Design the right-hand member that links a youth bicycle's rear dropout to its seat tube. Distances run along a line from a point 18 mm above the rear axle, rising forward at 29 degrees to the seat tube's axis 418 mm away; offsets are from the bicycle's middle plane. The dropout is a 6 mm plate centred 70.5 mm out, with a tab 20 mm wide that ends at 42 mm. The aluminium seat tube is 31.75 mm across, and the member's axis arrives there 5 mm off the middle. A brake boss sits at 246 mm and a 13 mm cross tube at 352 mm. The tyre, 683 mm across and 46 mm wide, needs 5 mm of room. Hard braking pushes the boss outward with 1.1 kN. Water must drain at the lower end. Yearly need: 10,000.

The stay must pass round the tyre and then close in on the seat tube, so it is a round 6061 tube with one bend, of 80 mm radius, at 318 mm. There its axis is about 40 mm from the middle, which leaves roughly 8 mm to the tyre.

The brake sets the section. With the stay held at the dropout and the cross tube, 1.1 kN at the boss bends it by about 53 Nm near the cross tube. A 17 mm tube with a 2.5 mm wall has a section modulus of 363 mm³, so the stress is 146 MPa against about 240 MPa yield. The brake's drag and the rider's weight use part of the rest.

The tube is bent soft, which keeps the bend round. It is then coped at 32 mm for the seat tube and slotted 6.4 mm wide for the dropout. The slotted end stays open beside the plate, and water leaves there.

After welding, the whole frame must be solution treated and aged to T6, for the 240 MPa rests on this. Without it the metal beside the cross tube's weld would yield at roughly 115 MPa, below the 146 MPa that braking causes there.

CAD program (OpenSCAD, mm):

```openscad
// Right seat stay.

$fn = 96;
eps = 0.01;

RIGHT = -1;  // the drive side is -y
REAR_SPACING = 135;
REAR_X = -439;
BB_DROP = 65;
SEAT_ANGLE = 75.5;
SEAT_D = 31.75;
PLATE = 6;
SLOT_PLAY = 0.4;
SEAT_STAY_PATH = [[74.5, 22], [40, 318], 5];
STAY_D = 17;
STAY_WALL = 2.5;
STAY_BEND = 80;
STAY_RISE = 18;
STAY_AT = 298;
TAB = 20;

// From the rear axle's stay point to the seat tube, in the frame's middle plane
SEAT_LEAN = SEAT_ANGLE - 90;
RUN = STAY_AT * sin(SEAT_LEAN) - REAR_X;
RISE = STAY_AT * cos(SEAT_LEAN) - BB_DROP - STAY_RISE;
SEAT_STAY_LEAN = atan2(RUN, RISE);
SEAT_STAY_LONG = norm([RUN, RISE]);
DROPOUT_Y = (REAR_SPACING + PLATE) / 2;

side = RIGHT;
cope_d = round(2 * SEAT_D) / 2;  // hole saws come in half millimetres

// Points as [y, z]
function stay_path(path, long, side) = [
    [side * path[0][0], path[0][1]],
    [side * path[1][0], path[1][1]],
    [side * path[2], long]
];

// Solid rod along two straights and a bend towards +y, longer by over at each end
module rod(points, radius, d, over = 0) {
    a = points[1] - points[0];
    b = points[2] - points[1];
    lean = atan2(a[0], a[1]);
    turn = atan2(b[0], b[1]) - lean;
    setback = radius * tan(turn / 2);
    bend_start = norm(a) - setback;

    translate([0, points[0][0], points[0][1]])
        rotate([-lean, 0, 0]) {
            translate([0, 0, -over])
                cylinder(d = d, h = bend_start + over + eps);
            translate([0, radius, bend_start]) {
                rotate([90, 0, -90])
                    rotate_extrude(angle = turn, $fn = 720)
                        translate([radius, 0])
                            circle(d = d, $fn = 96);
                rotate([-turn, 0, 0])
                    translate([0, -radius, -eps])
                        cylinder(d = d, h = norm(b) - setback + over + eps);
            }
        }
}

// Tube along two straights and a bend.
module bent(points, radius, d, wall) {
    difference() {
        rod(points, radius, d);
        rod(points, radius, d - 2 * wall, over = 1);
    }
}

// Beside the dropout the tube's end stays open, and water drains there.
module dropout_slot(y, end) {
    translate([-30, y - (PLATE + SLOT_PLAY) / 2, 0])
        cube([60, PLATE + SLOT_PLAY, end + TAB]);
}

module seat_tube() {
    translate([0, 0, SEAT_STAY_LONG])
        rotate([0, SEAT_LEAN - SEAT_STAY_LEAN, 0])
            cylinder(d = cope_d, h = 200, center = true);
}

difference() {
    bent(stay_path(SEAT_STAY_PATH, SEAT_STAY_LONG, side), STAY_BEND, STAY_D, STAY_WALL);
    seat_tube();
    dropout_slot(side * DROPOUT_Y, SEAT_STAY_PATH[0][1]);
}
```
